Needed: 6,000 posts a year, two for each hotel delivery robot. They stiffen the plate that carries its electronics, join it to the deck, and hold the upper rear cover. Heights are from the deck screw, all on the post's centreline.
- Deck: a steel tab with an M5 thread, in line with the plate's rear face. The screw comes from behind.
- Plate: 2.5 mm thick, on the post's front, with M4 screws from the front at heights 73, 253, 433 and 573. It is also screwed to the robot's shelves, at heights 8 and 361, but these screws pass beside the post, at least 32 mm from its centreline.
- Cover bracket: 2 mm thick, on the post's rear, with M4 screws from behind at 311 and 339. Its front face lies 15 mm behind the plate.
- The bracket has a flange beside the post, whose near face is 12.5 mm from the centreline.
- Worst load: someone pulls the cover rearward with 50 N, 276 mm above the upper bracket screw.

The post is a spacer and a stiffener in one, with threads from two sides. I saw it from 15 x 20 mm bar in 6061-T6, 595 mm long, and drill and tap it in a jig. The 15 mm sets the cover bracket's distance; the 20 mm of width fits beside the bracket's flange with 2.5 mm to spare.

All six M4 threads run right through, so one part serves both sides, whichever way a screw comes. The foot hole is a plain 5.5 mm one, because its thread is in the deck's tab.

Pulling the cover makes 50 × 0.276 = 13.8 N m at the bracket. Its two screws are 28 mm apart, so if one post took it all, a screw would see about 490 N. With 8 mm of thread engaged, an M4 screw carries that easily. The shelves hold the plate just above these screws, so the bar itself sees at most 13,800 / 600 = 23 MPa.

The part in CadQuery (millimetres):

```python
"""Rear upright. Here z is the height above the floor, with the deck screw at z = 217, and y points to the robot's rear."""

import cadquery as cq

UPRIGHT = (15, 20)
REAR_FOOT_Z = 217
REAR_UPRIGHT_SCREWS = (290, 470, 650, 790)
HANGER_SCREWS = (528, 556)

REAR_UPRIGHT_Z = (REAR_FOOT_Z - 12, 800)

part = (
    cq.Workplane("XY", origin=(0, 0, REAR_UPRIGHT_Z[0]))
    .rect(*UPRIGHT[::-1])
    .extrude(REAR_UPRIGHT_Z[1] - REAR_UPRIGHT_Z[0])
    .faces("<Y")
    .workplane(origin=(0, 0, 0))
    .pushPoints([(0, z) for z in REAR_UPRIGHT_SCREWS + HANGER_SCREWS])
    .hole(4)
    .faces("<Y")
    .workplane(origin=(0, 0, 0))
    .pushPoints([(0, REAR_FOOT_Z)])
    .hole(5.5)
)

result = part
```
